This shield closes the drive end of a servo motor and bolts it to a gearbox. Lengths in mm count rearward from the gearbox seat; x and y from the shaft's axis, seen from the rear.

1. Gearbox: seat 180 square; bore 95 H7, 11 deep, wetted by oil; four M10 screws on a 205 circle at 45°. The motor must come off without prising.
2. Shaft seal 38 x 62 x 7, from -7 to 0.
3. Bearing 40 x 68 x 15, from 6 to 21, loaded sideways with 1,340 N. A plate with four M4 screws on an 80 circle clamps its outer ring from behind.
4. Stator housing: joint at 16; bore 169, 13 deep; M8 threads at (-48, 83) and its quarter turns; a 4 mm dowel at (46, 82).
5. Coil ends, 99 to 154 across, reach forward to 16.5.
6. Both spigots true within 0.03. Torque 75 N m.
7. Yearly need: 6,000.

Hub, ribs and bosses in one piece at 6,000 a year point to a gravity die casting in A356, with the fits turned afterwards. The plate is 16 mm thick. Its 95 mm pilot stands 10 mm high and has an O-ring groove against the oil.

The M8 heads must not touch the gearbox, so they lie in pockets 9 mm deep, open to the edge: an 8 mm head is sunk by 1 mm and 7 mm of metal stays under it. Two opposite mounting holes are tapped M14 for jacking; their 12 mm core still passes an M10 screw.

Behind the seat the casting is hollowed to a 5 mm floor. Eight ribs, 4 mm wide, stiffen it and stop at 13 mm, 3.5 mm short of the coil ends. The bearing's hub ends at 20.75 mm, so the outer ring stands 0.25 mm out and the plate clamps the ring, not the hub.

CAD program (FreeCAD, mm):

```python
"""Front flange."""

import math
import FreeCAD as App
import Part
from FreeCAD import Vector

SIDE = 180
HALF = SIDE / 2
BEAD_R = 7
SHOULDER = 54
SHOULDER_R = 8
BODY_SCREW_AT = (-48, HALF - BEAD_R)
SHOULDER_AT = (SHOULDER - SHOULDER_R, HALF - SHOULDER_R)  # dowel
QUARTERS = (0, 90, 180, 270)
FLANGE_T = 16
STOCK = 1.2  # for machining
CAST_R = 1.5
DRAFT = 1
CORE_DRAFT = 2
LEAD_IN = 0.5
SPIGOT_PLAY = 0.03  # on diameter, in the stator housing's bore; the stator's shrink fit distorts the housing, so this bore is finished with the stator in
FLANGE_FLAT = 49
FLANGE_CORNER = 83
FLANGE_CORNER_R = 16
MOUNT_PCD = 205
MOUNT_HOLE = 11  # for M10 screws, ISO 273
JACK_THREAD = 14  # two opposite holes are tapped to press the motor out; their core of 12 passes the M10 screws
PILOT_D = 95  # spigot of IEC 60072
PILOT_H = 10
PILOT_GROOVE = (91.1, -8, 3.3)  # floor diameter, start, width
RECESS_D = 77
RECESS_Z = -7.5
POCKET_D = 15
POCKET_DEPTH = 9
FLANGE_WALL = 5
FLANGE_HUB_D = 78
FLANGE_RIB = (4, 13)  # width, top
FRONT_SPIGOT_L = 12.5
SPIGOT_WALL = 4.5
FRONT_SPIGOT_D = 169
BODY_GROOVE = (1.55, 2, 2.8)  # depth, distance from the joint, width
DOWEL_HOLE = (4.3, 5)  # in the shields
SEAL = (38, 62, 7)  # DIN 3760
SEAL_Z = RECESS_Z + 0.5
FRONT_BEARING = (40, 68, 15)  # 6008
FRONT_BEARING_Z = 6
HUB_END = FRONT_BEARING_Z + FRONT_BEARING[2]
NIP = 0.25  # the outer ring stands so far out of its seat, and the retainer clamps it
HUB_FACE = HUB_END - NIP
FRONT_SHOULDER_D = 58
RETAINER = (92, 60, 2)
RETAINER_PCD = 80
RETAINER_BOSS_D = 9
FRONT_GRIP = 0.02  # m5 journal and N6 housing; with both rings tight, the bearing has C4 clearance
METRIC = {4: (0.7, 4.5, 7, 3), 5: (0.8, 5.5, 8.5, 4), 6: (1, 6.6, 10, 5), 8: (1.25, 9, 13, 6), 14: (2, 15.5, 21, 12)}
DRILL_POINT = 140
THREAD_DEPTH = {"body": 21, "retainer": 10, "cover": 11, "gland": 9, "clamp": 8, "pinion": 15}


def tan(angle):
    return math.tan(math.radians(angle))


def turned(point, angle):
    c, s = math.cos(math.radians(angle)), math.sin(math.radians(angle))
    return (point[0] * c - point[1] * s, point[0] * s + point[1] * c)


def on_circle(diameter, angles):
    return [turned((diameter / 2, 0), a) for a in angles]


def around(shape, count):
    """Copies of a shape, evenly spaced about the z axis."""
    return [shape.rotated(Vector(0, 0, 0), Vector(0, 0, 1), k * 360 / count) for k in range(count)]


def half_section(points, rounded=()):
    """The section of a round feature through points (diameter, z); those listed by number have the castings' radius."""
    vertices = [Vector(d / 2, 0, z) for d, z in points]
    stops = []
    for k, vertex in enumerate(vertices):
        if k in rounded:
            back = (vertices[k - 1] - vertex).normalize()
            ahead = (vertices[(k + 1) % len(vertices)] - vertex).normalize()
            half = back.getAngle(ahead) / 2
            length = CAST_R / math.tan(half)
            middle = (back + ahead).normalize() * (CAST_R / math.sin(half) - CAST_R)
            stops.append([vertex + back * length, vertex + middle, vertex + ahead * length])
        else:
            stops.append([vertex])
    edges = []
    for k, stop in enumerate(stops):
        edges.append(Part.LineSegment(stops[k - 1][-1], stop[0]).toShape())
        if len(stop) == 3:
            edges.append(Part.Arc(*stop).toShape())
    return Part.Face(Part.Wire(edges))


def revolved(section):
    return section.revolve(Vector(0, 0, 0), Vector(0, 0, 1), 360)


def drill_depth(d, thread):
    return thread + 3 * METRIC[d][0]


def drilled(d, depth):
    """A blind hole from z = 0 downward, with the drill's point."""
    return revolved(half_section([(0, 0), (d, 0), (d, -depth), (0, -depth - d / 2 / tan(DRILL_POINT / 2))]))


def tapped(d, thread):
    """A blind thread from z = 0 downward, drilled three pitches deeper."""
    core, depth = d - METRIC[d][0], drill_depth(d, thread)
    return revolved(half_section([(0, 0), (d, 0), (d, -thread), (core, -thread), (core, -depth), (0, -depth - core / 2 / tan(DRILL_POINT / 2))]))


BODY_SCREWS = [turned(BODY_SCREW_AT, a) for a in QUARTERS]
MOUNT_HOLES = on_circle(MOUNT_PCD, (135, 315))
JACK_HOLES = on_circle(MOUNT_PCD, (45, 225))
RETAINER_SCREWS = on_circle(RETAINER_PCD, QUARTERS)


def flange_outline(z, inset):
    """The flange's outline at height z, moved inward by inset."""
    slope = math.atan2(HALF - FLANGE_CORNER, FLANGE_CORNER - FLANGE_FLAT)
    c, s = math.cos(slope), math.sin(slope)
    side, flat = HALF - inset, FLANGE_FLAT - inset * math.tan(slope / 2)
    centre, r = FLANGE_CORNER - FLANGE_CORNER_R / (c + s), FLANGE_CORNER_R - inset
    middle = centre + r * math.sqrt(0.5)
    points = [(side, -flat), (side, flat), (centre + r * c, centre + r * s), (middle, middle), (centre + r * s, centre + r * c), (flat, side)]
    edges = []
    for a in QUARTERS:
        p = [Vector(*turned(point, a), z) for point in points]
        edges += [Part.LineSegment(p[0], p[1]).toShape(), Part.LineSegment(p[1], p[2]).toShape(),
                  Part.Arc(p[2], p[3], p[4]).toShape(), Part.LineSegment(p[4], p[5]).toShape()]
    return Part.Wire(edges)


def drafted(start, end, angle):
    """A block whose walls lean in on their way from z = start to z = end."""
    return Part.makeLoft([flange_outline(start, 0), flange_outline(end, abs(end - start) * tan(angle))], True, True)


def post_section(width, floor, top):
    """Half of a cast rib or boss, with draft and a radius at its foot."""
    foot = width + 2 * (top - floor) * tan(CORE_DRAFT)
    return half_section([(0, top), (width, top), (foot, floor), (foot + 3 * CAST_R, floor), (foot + 3 * CAST_R, floor - 1), (0, floor - 1)], [2])


def boss(d, floor, top):
    return revolved(post_section(d, floor, top))


def rib(width, length, floor, top):
    half = post_section(width, floor, top).translated(Vector(0, -length / 2, 0)).extrude(Vector(0, length, 0))
    return half.fuse(half.mirror(Vector(0, 0, 0), Vector(1, 0, 0))).removeSplitter()


def spigot_profile(bore, joint, tip):
    """A shield's spigot with its O-ring groove, from the joint face to the tip."""
    d, (depth, start, width), length = bore - SPIGOT_PLAY, BODY_GROOVE, abs(tip - joint)
    steps = [(d, 0), (d, start), (bore - 2 * depth, start), (bore - 2 * depth, start + width), (d, start + width), (d, length - LEAD_IN), (d - 2 * LEAD_IN, length)]
    return [(dia, joint + math.copysign(z, tip - joint)) for dia, z in steps]


FRONT_SEAT_D = FRONT_BEARING[1] - FRONT_GRIP
PILOT_PROFILE = [(PILOT_D, 0), (PILOT_D, PILOT_GROOVE[1] + PILOT_GROOVE[2]), (PILOT_GROOVE[0], PILOT_GROOVE[1] + PILOT_GROOVE[2]), (PILOT_GROOVE[0], PILOT_GROOVE[1]),
                 (PILOT_D, PILOT_GROOVE[1]), (PILOT_D, LEAD_IN - PILOT_H), (PILOT_D - 2 * LEAD_IN, -PILOT_H)]
SEAL_BORE_PROFILE = [(RECESS_D + 2 * LEAD_IN, -PILOT_H), (RECESS_D, LEAD_IN - PILOT_H), (RECESS_D, RECESS_Z), (SEAL[1] + 2 * LEAD_IN, RECESS_Z), (SEAL[1], RECESS_Z + LEAD_IN),
                     (SEAL[1], SEAL_Z + SEAL[2]), (FRONT_SHOULDER_D, SEAL_Z + SEAL[2])]
FRONT_SEAT_PROFILE = [(FRONT_SHOULDER_D, FRONT_BEARING_Z), (FRONT_SEAT_D, FRONT_BEARING_Z), (FRONT_SEAT_D, HUB_FACE - LEAD_IN), (FRONT_SEAT_D + 2 * LEAD_IN, HUB_FACE)]
FRONT_SPIGOT_END = FLANGE_T + FRONT_SPIGOT_L


def flange_casting():
    top, hub_top, rim = FRONT_SPIGOT_END + STOCK, HUB_FACE + STOCK, FRONT_SPIGOT_D - 2 * SPIGOT_WALL
    lean = lambda height: 2 * height * tan(CORE_DRAFT)
    casting = drafted(-STOCK, FLANGE_T + STOCK, DRAFT)
    # pilot and spigot
    pilot, spigot = PILOT_D + 2 * STOCK, FRONT_SPIGOT_D + 2 * STOCK
    casting = casting.fuse(revolved(half_section([(0, -PILOT_H - STOCK), (pilot, -PILOT_H - STOCK), (pilot + lean(PILOT_H), -STOCK), (pilot + 6, -STOCK), (pilot + 6, 0), (0, 0)], [2])))
    casting = casting.fuse(revolved(half_section([(0, FLANGE_T), (spigot + 6, FLANGE_T), (spigot + 6, FLANGE_T + STOCK), (spigot + lean(FRONT_SPIGOT_L), FLANGE_T + STOCK), (spigot, top), (0, top)], [3])))
    casting = casting.removeSplitter()
    # room for the coil ends, round the bearing hub
    floor = [(FLANGE_HUB_D + lean(hub_top - FLANGE_WALL), FLANGE_WALL), (rim - lean(top - FLANGE_WALL), FLANGE_WALL)]
    casting = casting.cut(revolved(half_section([*floor, (rim, top), (0, top), (0, hub_top), (FLANGE_HUB_D, hub_top)], [0, 1])))
    # ribs, and the bosses of the retainer's screws
    wall = rib(FLANGE_RIB[0], (rim - FLANGE_HUB_D) / 2 + 2, FLANGE_WALL, FLANGE_RIB[1])
    casting = casting.multiFuse(around(wall.translated(Vector(0, (FLANGE_HUB_D + rim) / 4, 0)), 8)).removeSplitter()
    post = boss(RETAINER_BOSS_D, FLANGE_WALL, hub_top)  # set on the -x side first, so that its seam lies within the hub
    casting = casting.multiFuse(around(post.translated(Vector(-RETAINER_PCD / 2, 0, 0)), 4)).removeSplitter()
    # cored bore
    recess, seal, neck, seat = (d - 2 * STOCK for d in (RECESS_D, SEAL[1], FRONT_SHOULDER_D, FRONT_SEAT_D))
    front = [(recess, -PILOT_H - STOCK), (recess - lean(3), RECESS_Z - STOCK), (seal, RECESS_Z - STOCK), (neck - lean(FRONT_BEARING_Z), -STOCK)]
    rear = [(neck, FRONT_BEARING_Z + STOCK), (seat - lean(FRONT_BEARING[2]), FRONT_BEARING_Z + STOCK), (seat, hub_top)]
    return casting.cut(revolved(half_section([(0, -PILOT_H - STOCK), *front, *rear, (0, hub_top)], [2, 6])))


flange = flange_casting()
# face, pilot and bores
flange = flange.cut(revolved(half_section([(2 * SIDE, 0), *PILOT_PROFILE, *SEAL_BORE_PROFILE, *FRONT_SEAT_PROFILE, (RETAINER[0] + 4, HUB_FACE), (RETAINER[0] + 4, FRONT_SPIGOT_END),
                                           *spigot_profile(FRONT_SPIGOT_D, FLANGE_T, FRONT_SPIGOT_END)[::-1], (2 * SIDE, FLANGE_T), (2 * SIDE, 2 * FLANGE_T), (0, 2 * FLANGE_T), (0, -FLANGE_T), (2 * SIDE, -FLANGE_T)])))
for holes, d in ((MOUNT_HOLES, MOUNT_HOLE), (JACK_HOLES, JACK_THREAD), (BODY_SCREWS, METRIC[8][1])):
    for x, y in holes:
        flange = flange.cut(Part.makeCylinder(d / 2, FLANGE_T, Vector(x, y, 0)))
# pockets for the body screws' heads, open to the edge
x, y = BODY_SCREW_AT
left, right, outside = x - POCKET_D / 2, x + POCKET_D / 2, HALF + BEAD_R
pocket = Part.Face(Part.Wire([
    Part.Arc(Vector(left, y, 0), Vector(x, y - POCKET_D / 2, 0), Vector(right, y, 0)).toShape(),
    *Part.makePolygon([Vector(right, y, 0), Vector(right, outside, 0), Vector(left, outside, 0), Vector(left, y, 0)]).Edges,
])).extrude(Vector(0, 0, POCKET_DEPTH))
for tool in around(pocket, 4):
    flange = flange.cut(tool)
for x, y in RETAINER_SCREWS:
    flange = flange.cut(tapped(4, THREAD_DEPTH["retainer"]).translated(Vector(x, y, HUB_FACE)))
flange = flange.cut(drilled(*DOWEL_HOLE).translated(Vector(*SHOULDER_AT, FLANGE_T)))

result = flange.removeSplitter()
Part.show(result)
```
